- Links an air cylinder to the lifting frame above it.
- Datum: the cylinder's mounting face. With the piston in, its 25 mm rod ends in a shoulder 35 mm above the datum, then an M20 × 1.5 thread 40 mm long.
- The frame's underside is then 140 mm above the datum. The frame is 12.7 mm plate with a countersunk hole for one M12 × 30 screw on the cylinder's axis.
- Stroke 100 mm, straight up. Four separate guide posts take all side loads.
- The cylinder pushes with up to 3 kN.
- The frame must lift off without disturbing the cylinder.
- Indoors; 20 a year.

The distance to bridge is 140 − 35 = 105 mm, and that is the rod's length. It is turned from 30 mm C45 bar.

Each end has its own thread. The lower one is M20 × 1.5 and 43 mm deep, 3 mm more than the piston rod's thread, so the rod seats on the shoulder and not on the thread's end. The upper one is M12, 22 mm deep. Removing that single screw frees the frame and leaves the rod on the cylinder, as long as a spanner holds the rod meanwhile. About 30 mm of solid steel remains between the two holes.

A rod that is round all over gives a spanner no hold: the M20 thread can't be tightened properly on the shoulder, and a stiff M12 screw can turn the rod off the piston rod. So this one has two milled flats, 24 mm across and 15 mm long, from 55 to 70 mm above its lower end, where the steel is solid. The piston rod can turn in its cylinder, so flats here don't tighten the M20 thread by themselves: it also goes in with medium thread lock, and a spanner on the flats holds the rod whenever the M12 screw is turned.

A 30 mm diameter leaves a 5 mm wall around the M20 thread. At 3 kN that section, 393 mm², sees 8 MPa. The guide posts keep bending away, so the rod needs no bearing surface and no grinding.

The part in CadQuery (millimetres):

```python
"""Push rod. z = 0 is its top end, under the frame: 140 above the cylinder's mounting face with the piston in."""

import cadquery as cq

PITCH = {3: 0.5, 4: 0.7, 5: 0.8, 6: 1, 8: 1.25, 10: 1.5, 12: 1.75, 16: 2, 20: 2.5}  # ISO 261
RAM_SHOULDER, RAM_THREAD, RAM_NOSE = 35, 20, 40  # SC series, with tie rods
BED_TOP = 250
CRADLE_FRAME_Z = 390
POST_D = 30
FLATS_W, FLATS_L, FLATS_Z = 24, 15, 55  # across, along the rod, and from its lower end


def tap(body, face, d, depth, pitch=None):
    """Blind threads, with the core hole three pitches deeper."""
    pitch = pitch or PITCH[d]
    core = round(d - pitch + 0.01, 1)
    body = body.faces(face).workplane(origin=(0, 0, 0)).hole(d, depth)
    return body.faces(face).workplane(origin=(0, 0, 0)).hole(core, depth + 3 * pitch)


length = CRADLE_FRAME_Z - BED_TOP - RAM_SHOULDER
rod = (
    cq.Workplane("XY", origin=(0, 0, -length))
    .circle(POST_D / 2)
    .extrude(length)
    .faces("<Z or >Z")
    .edges()
    .chamfer(0.5)
)
rod = tap(rod, ">Z", 12, 22)
rod = tap(rod, "<Z", RAM_THREAD, RAM_NOSE + 3, 1.5)

# a spanner holds the rod here, between the two holes
flats = (
    cq.Workplane("XY", origin=(0, 0, FLATS_Z - length))
    .rarray(FLATS_W + POST_D, 1, 2, 1)
    .rect(POST_D, POST_D)
    .extrude(FLATS_L)
)

result = rod.cut(flats)
```
